A servo motor drives the main joint of a robot arm through one pair of spur gears ahead of a reducer. This part is the small gear on the motor shaft. Distances are from the shaft's shoulder.

- Shaft seat: Ø18 k5, ending at 17.5 mm, with a 6 × 6 × 14 key at 9 mm and an M5 thread in its end. An end washer has to clamp the gear against the shoulder, which is Ø20, with a 0.3 mm chamfer at its edge and a sharp inner corner.
- Mating gear: 42 straight teeth, module 2, 20° pressure angle, from 1 to 17 mm, hardened and ground. Centre distance 62 mm.
- Backlash 0.06 mm in the mesh, kept for life, as it shows at the arm's tip. The mating teeth are already thinned by half of it.
- Torque 7.5 N m continuous, 18.75 N m peak, both ways; up to 5500 rpm, in oil.
- The motor goes in with the gear fitted, through a Ø56 bore.
- 400 a year.

The centre distance fixes the tooth count: 2 × 62 / 2 − 42 = 20. The tip diameter is then 44 mm, which passes the Ø56 bore.

At the peak, the teeth carry 18.75 / 0.020 = 940 N. Over the mate's 16 mm face that is about 92 MPa at the root (form factor 0.32), so strength is no problem. Wear is, because the backlash must last. I use 16MnCr5, turned, hobbed and broached soft, then case-hardened, with bore and flanks ground to remove the distortion. Each tooth is 0.03 mm thin, my half of the backlash.

The gear is 18 mm wide. It overlaps its mate by 1 mm at each end, and stands 0.5 mm proud of the shaft, so the washer clamps the gear and not the shaft's end.

The keyway lies under a tooth, and 5.4 mm of metal remains between its corners and the root circle. The end faces have 0.5 mm chamfers at the tips, but 0.2 mm at most at the bore. Of the shoulder's 1 mm height, its own chamfer and the bore's leave a ring 0.5 mm wide, about 27 mm². Under 6 kN from the M5 screw that is some 225 MPa. With 0.5 mm at the bore, the ring would be only 0.2 mm wide and bear about 550 MPa, and chamfers 0.2 mm oversize in all would leave no seat. Both ends of the bore are alike, so the gear fits either way round.

CAD program (build123d, mm):

```python
"""Pinion."""

import math
from build123d import *

LEAD_IN = 0.5
BORE_LEAD_IN = 0.2  # at most, to leave a seat on the shaft's shoulder
GEAR_MODULE = 2
PINION_TEETH = 20
GEAR_BACKLASH = 0.06
PINION_WIDTH = 18
PINION_BORE = 18
PINION_KEY = (6, 14)


def sin(angle):
    return math.sin(math.radians(angle))


def cos(angle):
    return math.cos(math.radians(angle))


def tan(angle):
    return math.tan(math.radians(angle))


def polar(radius, angle):
    return radius * cos(angle), radius * sin(angle)


def corners_of(length, width):
    return [(i * length / 2, j * width / 2) for i, j in ((1, 1), (-1, 1), (-1, -1), (1, -1))]


def lead_in(profile, size=LEAD_IN):
    """The outline (r, z) with a chamfer at each outside corner."""
    points, out = [Vector(*p) for p in profile], []
    sense = sum(a.cross(b).Z for a, b in zip(points, points[1:] + points[:1]))
    for k, p in enumerate(points):
        a, b = points[k - 1] - p, points[(k + 1) % len(points)] - p
        square = abs(a.normalized().dot(b.normalized())) < 0.1
        back = min(size, round(0.4 * a.length, 1), round(0.4 * b.length, 1))
        outside = p.X > 0 and square and back > 0.1 and b.cross(a).Z * sense > 0
        out += [p + a.normalized() * back, p + b.normalized() * back] if outside else [p]
    return [(round(p.X, 4), round(p.Y, 4)) for p in out]


def outline(corners):
    """A face through (u, v) or (u, v, radius)."""
    wire = Wire.make_polygon([c[:2] for c in corners])
    for c in corners:
        if len(c) > 2 and c[2]:
            wire = wire.fillet_2d(c[2], [wire.vertices().sort_by_distance((*c[:2], 0))[0]])
    return Face(wire)


def turned(profile, on=Plane.XY, mode=Mode.ADD):
    """Revolves (r, z) or (r, z, radius) about the plane's normal."""
    revolve(on.location * Rot(90, 0, 0) * outline(profile), Axis(on.origin, on.z_dir), mode=mode)


def ring_profile(bore, outside, z0, z1):
    return [(bore / 2, z0), (outside / 2, z0), (outside / 2, z1), (bore / 2, z1)]


def prism(face, z0, z1, on=Plane.XY, mode=Mode.ADD):
    extrude(on.location * Pos(0, 0, z0) * face, z1 - z0, dir=on.z_dir, mode=mode)


def rectangle(length, width, radius=0, at=(0, 0)):
    return outline([(at[0] + x, at[1] + y, radius) for x, y in corners_of(length, width)])


def gear_outline(module, teeth, backlash, helix=0):
    """Involute teeth of 20 degrees, the first on +x."""
    pitch = module * teeth / 2 / cos(helix)
    pressure = math.atan(tan(20) / cos(helix))
    base, root, tip = pitch * math.cos(pressure), pitch - 1.25 * module, pitch + module
    involute = lambda a: math.tan(a) - a
    half = lambda r: math.degrees((math.pi / 2 - backlash / module / 2) / teeth + involute(pressure) - involute(math.acos(min(base / r, 1))))
    radii, edges = [max(root, base) + (tip - max(root, base)) * f for f in (0, 0.4, 1)], []
    for k in range(teeth):
        middle = k * 360 / teeth
        up, down = ([polar(r, middle + side * half(r)) for r in radii] for side in (-1, 1))
        feet = [polar(root, middle + a) for a in (-half(root), half(root), 360 / teeth - half(root))]
        edges += [Edge.make_three_point_arc(*up), Edge.make_three_point_arc(up[2], polar(tip, middle), down[2]), Edge.make_three_point_arc(*down[::-1]),
                  Edge.make_line(feet[1], feet[2])]
        if base > root:
            edges += [Edge.make_line(feet[0], up[0]), Edge.make_line(down[0], feet[1])]
    return Face(Wire(edges))


def keyway_depth(key, d):
    return d / 2 + 0.4 * key[0] + 0.3


def broach_keyway(key, d, z0, z1):
    prism(rectangle(keyway_depth(key, d), key[0], at=(keyway_depth(key, d) / 2, 0)), z0, z1, mode=Mode.SUBTRACT)


def blank_profile(teeth, bore, width):
    """A ring with small chamfers at its bore, and larger ones at the teeth's tips."""
    ring = ring_profile(bore, GEAR_MODULE * (teeth + 2), 0, width)
    at_bore, at_tips = lead_in(ring, BORE_LEAD_IN), lead_in(ring)  # two points for each corner
    return at_bore[:2] + at_tips[2:6] + at_bore[6:]


with BuildPart() as part:
    prism(gear_outline(GEAR_MODULE, PINION_TEETH, GEAR_BACKLASH), 0, PINION_WIDTH)
    turned(blank_profile(PINION_TEETH + 0.01, PINION_BORE, PINION_WIDTH), mode=Mode.INTERSECT)
    broach_keyway(PINION_KEY, PINION_BORE, 0, PINION_WIDTH)

result = part.part
```
